- A fitter turns this eccentric about a loose bolt to set a belt tensioner; the bolt then clamps it.
- Datum: axis of a fixed-length steel tube; head's underside z = 0; engine face z = -44.5.
- M8 bolt, 4 mm off the axis; head 14 mm across flats, 12.5 kN.
- Tube bore 16.3 mm, z = -2 to -41.5, then a 20 mm recess. A 0.8 mm clip on this part must catch there.
- Between head and tube, z = 0 to -2: a steel ring, 24 mm outside, that carries the clamped head. Its hole follows stem and bolt.
- Setting: the belt pushes the tube sideways with about 1,000 N. The bolt yields at 640 MPa.
- Tools: 6 mm hexagon key; bolt wrench 20 mm outside.
- Round the head: a pulley mouth of 56 mm, its axis anywhere 3.5 mm from the tube's. A thrust washer, 29 mm outside, runs on the underside.
- Cover at z = 15.5. Light; to 120 °C; 300,000 a year.

A head, an eccentric stem and a key socket in one light piece suit die casting in A380. Only the stem is turned, to 16.1 mm, and grooved for the clip.

If the stem met the bolt only at the head, setting could bend the bolt to 1,000 x 44.5 / 50 = 890 MPa, and more in its thread. A parallel cradle of 8.3 mm therefore follows the bolt along the whole stem, which ends 0.7 mm short of the engine. A slide in the die forms it.

The head is 32.5 mm wide and stays within 22.5 mm of a point 1.5 mm from the tube's axis. With the pulley's 3.5 mm that makes 27.5 mm, inside the 28 mm mouth.

The socket sits 19.9 mm from the bolt, 5.5 mm deep in a step 8.5 mm high, and the wrench passes the step by about 5 mm. An arrow shows which way to turn. Under the bolt the head is 4 mm thick; at about 117 MPa it may bed in slightly.

The part in CadQuery (millimetres):

```python
"""Adjuster."""

import math
import cadquery as cq

THROW, SET_ANGLE = 4, 36.5  # tube's axis to bolt, and the bolt's lean from upright in the whole tensioner
HEAD_ANGLE = 14.5  # the head's lean there; here the head is drawn upright and the bolt leans by the difference
DRAFT, CORE_DRAFT, CAST_EDGE = 1.5, 2.5, 0.5
STOCK = 0.3  # least machining stock on the castings
LEAD_L = 1
LEAD_ANGLE = 20
BEARING_W = 13
BEARING_Z = 29  # from the engine's face
WASHER_T = 2.5
ARM_TOP = BEARING_Z + BEARING_W
HEAD_Z = ARM_TOP + WASHER_T
TUBE_BORE = 16.3
RECESS_DEPTH = 3
HEAD_W, HEAD_T, BOLT_Y = 32.5, 4, 3.7
NOSE_Y, NOSE_R, NOSE_CORNER = 18, 21, 10
TAIL_R, TAIL_CORNER = 22.5, 3
STEP_Y, STEP_H, STEP_FILLET = -11.2, 8.5, 1
SOCKET_Y, SOCKET_AF, SOCKET_DEPTH, SOCKET_DRAFT, SOCKET_EDGE = -16.2, 6.25, 5.5, 1, 0.15  # for an ISO 2936 key of 6 mm
ARROW_R, ARROW_W, ARROW_TAIL, ARROW_NECK, ARROW_TIP = 13.3, 2.2, 195, 163, 149
DIAL_AT, DIAL_D, DIAL_BORE, DIAL_TICKS, TICK_W = (10.2, -6.7), 5.7, 3.8, 12, 0.35
TAG_AT, TAG_SIZE, RELIEF = (-7.4, -8.8), (6.4, 1.9), 0.35
HOLLOW_X, HOLLOW_Y, HOLLOW_SIZE, HOLLOW_DEPTH = 8.5, -15.4, (6.5, 3.6), 6
BOLT_HOLE, CRADLE_D = 8.2, 8.3  # clear M8; the cradle has no taper, so that it bears on the bolt at the engine's face
STEM_D = TUBE_BORE - 0.2
STEM_DRAFT = 1
STEM_FLAT = 3
STEM_L = HEAD_Z - 0.7  # it stops short of the engine
FLUTE_X, FLUTE_Y, FLUTE_R = 5.2, -5.8, 3
GROOVE_D, GROOVE_W, CLIP_PLAY = STEM_D - 0.6, 0.9, 0.3
GROOVE_Z = RECESS_DEPTH - CLIP_PLAY - GROOVE_W - HEAD_Z


def slope(height, angle):
    return height * math.tan(math.radians(angle))


def polar(radius, angle):
    return radius * math.cos(math.radians(angle)), radius * math.sin(math.radians(angle))


def drafted(outline, height, angle=DRAFT, edge=CAST_EDGE):
    """A prism that narrows by the draft angle from its outline to the far end, where its edge is rounded."""
    prism = outline.extrude(height, taper=angle)
    return prism.faces(">Z" if height > 0 else "<Z").edges().fillet(edge)


def head_outline():
    outline = (
        cq.Sketch()
        .rect(HEAD_W, 3 * TAIL_R)
        .circle(TAIL_R, mode="i")
        .push([(0, NOSE_Y - NOSE_R)])
        .circle(NOSE_R, mode="i")
        .reset()
        .vertices(">Y")
        .fillet(NOSE_CORNER)
        .reset()
        .vertices("<Y")
        .fillet(TAIL_CORNER)
        .reset()
    )
    return cq.Workplane().placeSketch(outline)


def step_block():
    """The raised step, with the fillet at its foot, before the head's outline trims it."""
    middle = STEP_Y - TAIL_R / 2
    step = cq.Sketch().rect(HEAD_W + 0.6, TAIL_R).vertices().fillet(TAIL_CORNER + 0.5).reset()
    block = (
        cq.Workplane(origin=(0, middle, 0))
        .box(2 * HEAD_W, TAIL_R + 2 * STEP_FILLET + 1, HEAD_T, centered=(True, True, False))
        .union(
            cq.Workplane(origin=(0, middle, HEAD_T))
            .placeSketch(step)
            .extrude(STEP_H - HEAD_T, taper=2 * DRAFT)
        )
    )
    foot = block.faces("+Z").faces("<Z").val().innerWires()[0]
    block = block.newObject(foot.Edges()).fillet(STEP_FILLET)
    return block.faces(">Z").edges().fillet(CAST_EDGE)


def adjuster_head():
    head = (
        drafted(head_outline(), STEP_H)
        .intersect(step_block())
        .union(drafted(head_outline(), HEAD_T))
    )

    # direction arrow, blank pad and date dial
    outer, inner = ARROW_R + ARROW_W / 2, ARROW_R - ARROW_W / 2
    arrow_middle = (ARROW_NECK + ARROW_TAIL) / 2
    arrow = (
        cq.Workplane(origin=(0, BOLT_Y, HEAD_T))
        .moveTo(*polar(outer, ARROW_NECK))
        .threePointArc(polar(outer, arrow_middle), polar(outer, ARROW_TAIL))
        .lineTo(*polar(inner, ARROW_TAIL))
        .threePointArc(polar(inner, arrow_middle), polar(inner, ARROW_NECK))
        .lineTo(*polar(ARROW_R - ARROW_W, ARROW_NECK))
        .lineTo(*polar(ARROW_R, ARROW_TIP))
        .lineTo(*polar(ARROW_R + ARROW_W, ARROW_NECK))
        .close()
        .extrude(RELIEF)
    )
    tag = cq.Workplane(origin=(*TAG_AT, HEAD_T)).rect(*TAG_SIZE).extrude(RELIEF)
    ticks = (
        cq.Workplane(origin=(*DIAL_AT, HEAD_T))
        .polarArray(DIAL_D / 2, 0, 360, DIAL_TICKS)
        .rect(DIAL_D / 2, TICK_W)
        .extrude(RELIEF)
    )
    dial = (
        cq.Workplane(origin=(*DIAL_AT, HEAD_T))
        .circle(DIAL_D / 2)
        .circle(DIAL_BORE / 2)
        .extrude(RELIEF)
        .cut(ticks)
    )
    dial_centre = cq.Workplane(origin=(*DIAL_AT, HEAD_T)).circle(DIAL_BORE / 2 - TICK_W).extrude(RELIEF)
    head = head.union(arrow).union(tag).union(dial).union(dial_centre)

    # key socket with its chamfered mouth, and the hollows beside it
    socket = cq.Workplane(origin=(0, SOCKET_Y, STEP_H)).polygon(6, SOCKET_AF / math.cos(math.radians(30)))
    head = head.cut(drafted(socket, -SOCKET_DEPTH, SOCKET_DRAFT))
    mouth = head.faces(">Z").val().innerWires()[0]
    head = head.newObject(mouth.Edges()).chamfer(SOCKET_EDGE)
    hollows = (
        cq.Workplane()
        .pushPoints([(-HOLLOW_X, HOLLOW_Y), (HOLLOW_X, HOLLOW_Y)])
        .slot2D(*HOLLOW_SIZE)
    )
    head = head.cut(drafted(hollows, HOLLOW_DEPTH, 2 * CORE_DRAFT))

    bolt_hole = (
        cq.Workplane(origin=(0, BOLT_Y, 0))
        .circle(BOLT_HOLE / 2)
        .extrude(HEAD_T, taper=-2 * CORE_DRAFT)
    )
    return head.cut(bolt_hole)


def cast_stem():
    """A fluted round with a flat on the bolt's side."""
    flutes = (
        cq.Workplane()
        .pushPoints([(FLUTE_X, FLUTE_Y), (-FLUTE_X, FLUTE_Y)])
        .circle(FLUTE_R)
        .extrude(-STEM_L, taper=-STEM_DRAFT)
    )
    flat = (
        cq.Workplane("YZ")
        .polyline([
            (STEM_FLAT, 0),
            (STEM_FLAT - slope(STEM_L, STEM_DRAFT), -STEM_L),
            (STEM_D, -STEM_L),
            (STEM_D, 0),
        ])
        .close()
        .extrude(STEM_D, both=True)
    )
    return (
        cq.Workplane()
        .circle(STEM_D / 2 + STOCK + slope(STEM_L, STEM_DRAFT))
        .extrude(-STEM_L, taper=STEM_DRAFT)
        .cut(flutes)
        .cut(flat)
    )


def adjuster_casting():
    """The head on a fluted stem with a cradle for the bolt."""
    turn = SET_ANGLE - HEAD_ANGLE
    bolt_x, bolt_y = polar(THROW, 90 + turn)
    cradle = (  # the cradle is open toward the nose, where the die's slide leaves
        cq.Workplane(origin=(bolt_x, bolt_y, 0))
        .moveTo(-CRADLE_D / 2, 0)
        .threePointArc((0, -CRADLE_D / 2), (CRADLE_D / 2, 0))
        .lineTo(CRADLE_D / 2, CRADLE_D)
        .lineTo(-CRADLE_D / 2, CRADLE_D)
        .close()
        .extrude(-STEM_L)
    )
    return (
        adjuster_head()
        .translate((bolt_x, bolt_y - BOLT_Y, 0))
        .union(cast_stem().rotate((0, 0, 0), (0, 0, 1), turn))
        .cut(cradle)
    )


stem, groove = STEM_D / 2, GROOVE_D / 2
casting = adjuster_casting()
turning = (
    cq.Workplane("XZ")
    .polyline([
        (stem, 0), (stem, GROOVE_Z + GROOVE_W), (groove, GROOVE_Z + GROOVE_W), (groove, GROOVE_Z), (stem, GROOVE_Z),
        (stem, LEAD_L - STEM_L), (stem - slope(LEAD_L, LEAD_ANGLE), -STEM_L), (STEM_D, -STEM_L), (STEM_D, 0),
    ])
    .close()
    .revolve(360, (0, 0, 0), (0, 1, 0))
)

result = casting.cut(turning)
```
